Rain must not get through the holes where a robot's camera mast stands on its plastic lid. You design the seal between them.

All positions are from the mast axis. The mast's foot is a flat ring, 107.6 mm outside and 60 mm inside. It stands 1.4 mm above the flat lid, a gap set by four metal sleeves of 12 mm diameter at x, y = ±27, which carry the whole load. The sleeves pass through 17 mm holes in the lid. Two 5 mm pins at x = ±38 pass through 10 mm holes. Three leads with 9 × 4 mm plugs go down the middle, through a 25 mm hole.

The lid grows with heat and can shift 2.5 mm under the mast. The joint sees sun, rain and splashes at IP54. We need 100 a year.

The sleeves fix the gap at 1.4 mm, so the seal only has to fill it. Closed-cell foam 2 mm thick is squeezed by 30 %, seals with light pressure, and lets the lid creep sideways beneath it. Solid rubber squeezed that far would bow the lid.

The outline is a 105.6 mm disc, 1 mm inside the foot's edge, so nothing sticks out into the sun. What counts is the unbroken band outside the holes. The lid's sleeve holes reach 46.7 mm from the axis and the gasket 52.8, which leaves 6 mm, or 3.6 mm when the lid has shifted fully.

The sleeve holes are 12.5 mm, the pin holes 5 mm for a snug fit, and a 35 mm opening passes the leads. It is cut flat from sheet.

The part in CadQuery (millimetres):

```python
"""Riser gasket. Squeezed by 30 % between lid and riser, while sleeves carry the screws' load."""

import cadquery as cq

RISER_GASKET = 2
COLUMN_D = 101.6
RISER_PITCH = 54
MAST_PIN = 5
RISER_PINS = [(-38, 0), (38, 0)]

gasket = (
    cq.Workplane("XY")
    .circle((COLUMN_D + 4) / 2)
    .circle(35 / 2)
    .extrude(RISER_GASKET)
)
gasket = (
    gasket.cut(
        cq.Workplane("XY")
        .rarray(RISER_PITCH, RISER_PITCH, 2, 2)
        .circle(12.5 / 2)
        .extrude(RISER_GASKET)
    )
    .cut(
        cq.Workplane("XY")
        .pushPoints(RISER_PINS)
        .circle(MAST_PIN / 2)
        .extrude(RISER_GASKET)
    )
)

result = gasket
```
